A robot's hand control parks on the outer face of a column and must lift out upward with one hand; the holder fixes to two M4 threads 38 mm apart, whose midpoint is the datum. The control is 30 mm thick, weighs about 0.4 kg, and has a 90 mm wide grip below shoulders that stand out to 56 mm on either side; it hangs with the shoulders 15 mm above the datum, leaning 4° with its top against the column, so that at shoulder height its back is 8.5 mm off the column. Its keypad, 62.5 mm wide and in the middle of the grip, has to stay in view, its lead may be tugged with 50 N, and 300 holders are needed each year.

The control hangs by its shoulders, so the holder needs only two arms under them and something to stop it tipping forward. One strip of 2.5 mm 5052-H32, laser-cut and bent four times, gives back, arms and lips.

It is 104 mm wide outside and 99 inside, so the 90 mm grip drops in with 4.5 mm on each side and the shoulders rest on the arms' edges. Those edges rise outward at 4°, square to the leaning control.

The holder stands out 45 mm. Inside the lips that leaves about 2 mm in front of the control at the lower edge. Each lip is 18 mm wide, and the 68 mm between them keeps the keys in view. The lips are bent first, while the press can still reach them.

The back is 30 mm high with the screws at its middle. A 50 N tug can bear on the arms as far out as the control's front, 38.5 mm, and then pulls the screws with 50 x 38.5 / 15, about 128 N together.

The part in FreeCAD (millimetres):

```python
"""Pendant holder."""

import math
import FreeCAD as App
import Part
from FreeCAD import Vector

LEFT = Vector(-1, 0, 0)

CLEARANCE = {3: 3.4, 4: 4.5, 5: 5.5, 8: 9}
HOLDER_W, HOLDER_OUT, HOLDER_ZS, HOLDER_LIP, HOLDER_T, HOLDER_SCREWS = 104, 45, (338, 368), 18, 2.5, (-19, 19)
PENDANT_LEAN = 4

HOLDER_BEND = 2 * HOLDER_T
HOLDER_RISE = (HOLDER_OUT - 2 * HOLDER_BEND) * math.tan(math.radians(PENDANT_LEAN))


def rounded_box(length, width, height, corner, radius):
    """A box with its four upright edges rounded."""
    box = Part.makeBox(length, width, height, corner)
    upright = [e for e in box.Edges if e.BoundBox.ZLength > height / 2]
    return box.makeFillet(radius, upright)


def make_pendant_holder():
    half, height = HOLDER_W / 2, HOLDER_ZS[1] - HOLDER_ZS[0]
    bottom, tall = -height / 2, 1.5 * height

    # a strip bent round to two lips, to an inside radius of one thickness
    holder = rounded_box(HOLDER_OUT, HOLDER_W, tall, Vector(0, -half, bottom), HOLDER_BEND)
    inside = rounded_box(HOLDER_OUT - 2 * HOLDER_T, HOLDER_W - 2 * HOLDER_T, tall + 2,
                         Vector(HOLDER_T, HOLDER_T - half, bottom - 1), HOLDER_BEND - HOLDER_T)
    opening = Part.makeBox(HOLDER_OUT, 2 * (half - HOLDER_LIP), tall + 2,
                           Vector(HOLDER_OUT / 2, HOLDER_LIP - half, bottom - 1))
    holder = holder.cut(inside).cut(opening)

    rim = [(HOLDER_BEND, height / 2), (HOLDER_OUT - HOLDER_BEND, height / 2 + HOLDER_RISE)]  # the arms rise square to the leaning pendant
    corners = [(-1, height / 2), *rim, (HOLDER_OUT + 1, rim[1][1]), (HOLDER_OUT + 1, height + 1), (-1, height + 1)]
    outline = Part.makePolygon([Vector(x, -half - 1, z) for x, z in corners + corners[:1]])
    holder = holder.cut(Part.Face(outline).extrude(Vector(0, HOLDER_W + 2, 0)))

    for y in HOLDER_SCREWS:
        holder = holder.cut(Part.makeCylinder(CLEARANCE[4] / 2, HOLDER_T + 2, Vector(HOLDER_T + 1, y, 0), LEFT))
    return holder.removeSplitter()


result = make_pendant_holder()
Part.show(result)
```
